- One sheet of a servo motor's stator core. The stack is 53 mm long.
- Rotor: six poles, 28.5 mm in diameter, with a gap of 0.5 mm all round. The field in the gap is about 0.9 T, from magnets that span 53 of each pole's 60 degrees. 6,000 /min.
- Winding: nine coils, one on each tooth, laid by a needle through the slot mouths; wire 0.475 mm. The coils lie between radius 17.2 and 23.8, behind a liner of 0.25 mm.
- Shell: aluminium, 60.00 bore, shrunk on with 0.08 mm of grip.
- The stack must be set at a known angle to the shell in the shrinking jig.
- No rivets or welds through the stack.
- 530,000 a year.

At 6,000 /min three pole pairs give 300 Hz, so the core is built from 0.5 mm sheets of M400-50A, 106 to a stack. At this volume a progressive die is the natural tool: slots and notch first, then bore and rim. The strip carries a bonding varnish, which replaces rivets.

Bore and rim follow from the neighbours: 29.5 and 60.08 mm. Each tooth gathers the flux of a 10.3 mm pitch. At 5.6 mm wide it carries 0.9 x 10.3 / 5.6 = 1.7 T, close to what the steel takes. The ring behind the slots is 4.1 mm at its narrowest and carries about 1.5 T.

The slot mouth is 2.4 mm, for the needle and wire. The slot floor lies at radius 25.5, with corners of 1.25 mm. One round notch in the rim, behind a tooth, sets the angle in the jig.

CAD program (build123d, mm):

```python
"""Stator lamination."""

import math
from build123d import *

def polar(radius, angle):
    return radius * math.cos(math.radians(angle)), radius * math.sin(math.radians(angle))


def slope(length, angle):
    return length * math.tan(math.radians(angle))


SHELL_BORE = 60
SHEET_T = 0.5
CORE_D, STATOR_BORE, SLOTS = SHELL_BORE + 0.08, 29.5, 9
TOOTH_WIDTH, SLOT_MOUTH, SLOT_NECK, SLOT_TOP, SLOT_FLOOR, SLOT_R = 5.6, 2.4, 15.7, 16.7, 25.5, 1.25
INDEX_TOOTH = 1
INDEX_D = 2


def slot_half_width(radius):
    return slope(radius, 180 / SLOTS) - TOOTH_WIDTH / 2 / math.cos(math.pi / SLOTS)


def slot_corners():
    """One slot about +X, from its mouth round the floor and back: (x, y, corner radius)."""
    side = [(STATOR_BORE / 2 - 1, SLOT_MOUTH / 2, 0), (SLOT_NECK, SLOT_MOUTH / 2, 0.3), (SLOT_TOP, slot_half_width(SLOT_TOP), 0.3), (SLOT_FLOOR, slot_half_width(SLOT_FLOOR), SLOT_R)]
    return [(x, -y, r) for x, y, r in side] + side[::-1]


def slotted_disc(outside):
    """The stator's section, with its first tooth on +X."""
    with BuildSketch() as slot:
        Polygon(*[corner[:2] for corner in slot_corners()], align=None)
        for x, y, radius in slot_corners()[1:-1]:
            fillet(slot.vertices().sort_by_distance((x, y, 0))[0], radius)
    with BuildSketch() as sketch:
        Circle(outside / 2)
        Circle(STATOR_BORE / 2, mode=Mode.SUBTRACT)
        with PolarLocations(0, SLOTS, 180 / SLOTS):
            add(slot.sketch, mode=Mode.SUBTRACT)
    return sketch.sketch


def stator_section():
    with BuildSketch() as sketch:
        add(slotted_disc(CORE_D))
        with Locations(polar(CORE_D / 2, 360 * INDEX_TOOTH / SLOTS)):
            Circle(INDEX_D / 2, mode=Mode.SUBTRACT)
    return sketch.sketch


with BuildPart() as part:
    extrude(stator_section(), amount=SHEET_T)

result = part.part
```
